On a seam welder a swinging latch holds up the free end of the bar that carries the work. This part fixes the latch's pivot lug to the end plate of the tabletop. Datum: the end plate's front face, y from its middle, h from its lower edge.

- Pivot pin axis 85 mm in front of the end plate, at h 52; it is pulled down with 22 kN.
- The lug is 70 mm wide and is welded on, from h 10 to 88.
- Two straps swing on the pin, 50 mm wide, outer faces at y ±51.5. When swung up and over, they must come to rest here by their own weight.
- The end plate is 20 mm thick and ends at h 100; a switch begins at y 105.
- Must come off for repair. 20 a year.

A plate 200 by 95 by 25 mm in S355, laser-cut and drilled in a jig, held by four M12 screws. The pull at 85 mm tries to tip it forward about its lower edge. The upper screws, 73 mm above that edge, then share 22 × 85 / 73 = 26 kN, or 13 kN each, which M12 carries well.

The screws stand at y ±75. Their 18 mm heads stay 14 mm clear of the straps, and a key reaches them with the latch in place.

The height also serves the open latch. The upper front edge lies 43 mm above the pin and 60 mm behind it. A 50 mm strap leaning on that edge rests about 35 degrees past upright, so it cannot fall back on the operator. At 95 mm the plate also stays below the end plate's top and, at 200 mm wide, beside the switch.

The part in FreeCAD (millimetres):

```python
"""Latch base."""

import FreeCAD as App
import Part
from FreeCAD import Vector

X = Vector(1, 0, 0)
CLEAR = {3: 3.4, 4: 4.5, 5: 5.5, 6: 6.6, 8: 9, 10: 11, 12: 13.5, 16: 17.5, 20: 22, 24: 26}  # clearance holes


def pm(half, middle=0):
    return middle - half, middle + half


LATCH_BASE, LATCH_SCREWS = (200, 95, 25), [(y, h) for y in pm(75) for h in (22, 73)]


def rods(d, length, way, starts):
    return [Part.makeCylinder(d / 2, length, start, way) for start in starts]


def holes(shape, d, depth, way, mouths):
    return shape.cut(rods(d, depth, way, mouths))


wide, high, thick = LATCH_BASE
base = Part.makeBox(thick, wide, high, Vector(-thick, -wide / 2, 0))
corners = [e for e in base.Edges if abs(e.BoundBox.XLength - thick) < 0.01]
base = base.makeFillet(5, corners)
base = holes(base, CLEAR[12], thick, -X, [Vector(0, y, h) for y, h in LATCH_SCREWS])

result = base
Part.show(result)
```
